The floor of a rotating camera turret turns on a fixed hollow spindle. Design that floor. Datum: pan axis, with z 0 at the lower bearing's lower face.

- Two 6805 bearings (25 × 37 × 7) at z 0 to 7 and 13 to 20. A gear keyed to the spindle stands still above z 20, and the gearmotor's pinion runs round it.
- Lip seal 28 × 42 × 7 under the lower bearing. The spindle is 28 across there and widens to 62 at z −8.5.
- A housing stands on it at z 20: x −44 to 109, y ±45, with M3 screws from below at x −39, 10, 58 and 96, y ±41.
- A side cover lies flat against x 109, from z 10 up.
- A gearmotor stands above it, held by M3 screws from above at x 32 and 62, y ±14.
- Tipping moment up to 15 N m.
- IP67, hosed from all sides. 60 a year.

Bearings, seal and gearmotor must stay in line, so all their seats belong in one piece. I mill it from 6061-T6 plate, anodised with the seats masked.

The plate is 20 thick, as deep as the bearing pair. A seat of 36.98 is bored from each face, and the 33 bore between them leaves a shoulder for each outer ring. The bearings' middles are 13 apart, so 15 N m puts 1.15 kN on each, under half of a 6805's static rating of about 2.7 kN.

Underneath, a boss 62 across and 8 deep holds the lip seal. It matches the spindle's neck and stops 0.5 above it, so little spray gets at the seal.

On three sides the edge stands 6 beyond the housing, with a 4 mm bevel that sheds water. On the fourth it ends flush at x 109, because the side cover lies there. The gearmotor's M3 threads are 9 deep and blind.

The model, in build123d:

```python
"""Turret skirt."""

from math import acos, radians, sin, tan
from build123d import *

BEARING_PLATE = 20
TURRET_X = (-44, 109)
TURRET_HALF = 45
SKIRT_LIP = 6
SKIRT_SCREWS = [(x, y * 41) for x in (-39, 10, 58, 96) for y in (-1, 1)]
TURRET_MODULE = 1
GEAR_TEETH = 56
PINION_TEETH = 20
JOURNAL_SEAL = (28, 42, 7)
SEAL_BOSS_H = 8
SPINDLE_D = 62
GEAR_CENTRES = TURRET_MODULE * (GEAR_TEETH + PINION_TEETH) / 2
TURRET_MOTOR_SCREWS = [(GEAR_CENTRES + x, y * 14) for x in (-6, 24) for y in (-1, 1)]
PITCH = {3: 0.5, 4: 0.7, 5: 0.8, 6: 1, 8: 1.25, 10: 1.5, 12: 1.75, 16: 2}
CLEAR = {3: 3.4, 4: 4.5, 5: 5.5, 6: 6.6, 8: 9, 10: 11, 12: 13.5, 16: 17.5}
BEARINGS = {6004: (20, 42, 12), 6207: (35, 72, 17), 6805: (25, 37, 7), 6813: (65, 85, 10), 7202: (15, 35, 11)}
PRESSED = {size: round(outside - 0.02, 2) for size, (_, outside, _) in BEARINGS.items()}  # the seat that grips an outer ring
PZ = (0, 0, 1)
CUT = Mode.SUBTRACT


def contour(corners):
    """A flat face through corners (x, y), or (x, y, radius) where one is rounded."""
    runs = []
    for k, corner in enumerate(corners):
        here = Vector(*corner[:2])
        if len(corner) == 2:
            runs.append([here])
            continue
        back, on = ((Vector(*corners[i % len(corners)][:2]) - here).normalized() for i in (k - 1, k + 1))
        half = acos(back.dot(on)) / 2
        leg, rise = corner[2] / tan(half), corner[2] / sin(half) - corner[2]
        runs.append([here + back * leg, here + (back + on).normalized() * rise, here + on * leg])
    edges = []
    for run, following in zip(runs, runs[1:] + runs[:1]):
        if len(run) == 3:
            edges.append(Edge.make_three_point_arc(*run))
        if (run[-1] - following[0]).length > 1e-6:
            edges.append(Edge.make_line(run[-1], following[0]))
    return Face(Wire(edges))


class Contour(BaseSketchObject):
    """A polygon whose corners may be rounded."""

    def __init__(self, *corners, mode=Mode.ADD):
        super().__init__(contour(corners), mode=mode)


class Turned(BasePartObject):
    """A half section (radius, z), revolved about z."""

    def __init__(self, *corners, mode=Mode.ADD):
        super().__init__(Solid.revolve(Plane.XZ * contour(corners), 360, Axis.Z), mode=mode)


def drilled(d, depth):
    Turned((0, 0), (d / 2, 0), (d / 2, -depth), (0, -depth), mode=CUT)


def tapped(m, depth, pitch=None):
    """A blind thread, with the tap drill's hole and point under it."""
    pitch = pitch or PITCH[m]
    core, floor = round(m - pitch + 0.001, 1) / 2, depth + 2 * pitch
    Turned((0, 0), (m / 2, 0), (m / 2, -depth), (core, -depth), (core, -floor), (0, -floor - core / tan(radians(59))), mode=CUT)


def facing(way, *points):
    """Places whose z points along way: a hole goes in against it, a screw's head stands on it."""
    return [Location(Plane(point, z_dir=way)) for point in points]


def level(spots, z, way=PZ):
    return facing(way, *[(x, y, z) for x, y in spots])


def top_edges(builder):
    return builder.faces().filter_by(Plane.XY).sort_by(Axis.Z)[-1].outer_wire().edges()


def turret_seats(boss):
    """The lip seal's boss on a bearing plate's near face, two 6805 seats through it, and the gearmotor's threads on its far face."""
    seat, depth, t = PRESSED[6805] / 2, BEARINGS[6805][2] + 0.05, BEARING_PLATE
    lip, mouth, shoulder = JOURNAL_SEAL[1] / 2, -SEAL_BOSS_H, JOURNAL_SEAL[2] - SEAL_BOSS_H
    Turned((0, mouth), (boss / 2, mouth), (boss / 2, 0), (0, 0))
    Turned((0, mouth), (lip + 0.6, mouth), (lip, mouth + 0.6), (lip, shoulder), (seat + 0.6, shoulder), (seat, shoulder + 0.6), (seat, depth), (16.5, depth),
           (16.5, t - depth), (seat, t - depth), (seat, t - 0.6), (seat + 0.6, t), (0, t), mode=CUT)
    with Locations(level(TURRET_MOTOR_SCREWS, t)):
        tapped(3, 9)


(start, end), half = TURRET_X, TURRET_HALF + SKIRT_LIP
with BuildPart() as skirt:
    with BuildSketch():
        Contour((start - SKIRT_LIP, -half, 6), (end, -half), (end, half), (start - SKIRT_LIP, half, 6))
    extrude(amount=BEARING_PLATE)
    chamfer(top_edges(skirt).filter_by(lambda edge: edge.center().X < end - 1), 4)
    turret_seats(SPINDLE_D)
    with Locations(level(SKIRT_SCREWS, BEARING_PLATE)):
        drilled(CLEAR[3], BEARING_PLATE)

result = skirt.part
```
